Two of these carry a 15 kg welding transformer on a pair of steel tubes in a cabinet. Positions are from the middle of the foot, along its length.

- The laminated core above is 125 long, and each of its legs is 25 wide.
- Two M6 x 110 screws come down through the core at ±50 and clamp it. Their tips end 6.8 below the core's underside, and nothing under the foot can take a nut.
- The tube below is 20 wide, with M6 threads in its top at ±74. Socket heads, 10 across, must be reached from above with the core in place.
- Connects the core electrically to the earthed tube. Core and tube are both painted.
- The machine is moved by trolley, so expect jolts.
- 600 a year.

With no room for nuts, the foot itself has to be the nut. I tap it M6 at ±50. The screws enter by 6.8 mm, more than one diameter, so steel 8 mm thick takes all of that and keeps the tips off the tube.

Flat bar 25 x 8 is as wide as the core's leg, so the only cuts are two saw cuts and four holes, drilled in a jig. S235 taps cleanly, and zinc keeps the foot's own faces conductive. But they bear on paint above and below, so the foot alone does not surely earth the core. Before assembly, the core's underside and the tube's top must be scraped to bare metal where the foot bears.

The length is 168. The fixing holes at ±74 put a 10 mm screw head 6.5 clear of the core's end, enough for a key. They are 7 mm, to forgive the position of threads in a welded frame, and leave 6.5 mm of steel at each end.

CAD program (FreeCAD, mm):

```python
"""Core foot."""

import FreeCAD as App
import Part
from FreeCAD import Vector

SIDES = (-1, 1)  # left, right
LOOSE_M6 = 7
TONGUE = 50
LIMB = TONGUE / 2
CORE_L = 2.5 * TONGUE
CORE_BOLT_X = (CORE_L - LIMB) / 2
CORE_FOOT_L = 168
CORE_FOOT_T = 8
CORE_FOOT_PITCH = 148


def drill(shape, places, d, depth):
    for place in places:
        shape = shape.cut(Part.makeCylinder(d / 2, depth, Vector(*place), Vector(0, 0, -1)))
    return shape


foot = Part.makeBox(CORE_FOOT_L, LIMB, CORE_FOOT_T, Vector(-CORE_FOOT_L / 2, -LIMB / 2, 0))
foot = drill(foot, [(side * CORE_BOLT_X, 0, CORE_FOOT_T) for side in SIDES], 6, CORE_FOOT_T)
foot = drill(foot, [(side * CORE_FOOT_PITCH / 2, 0, CORE_FOOT_T) for side in SIDES], LOOSE_M6, CORE_FOOT_T)

result = foot
Part.show(result)
```
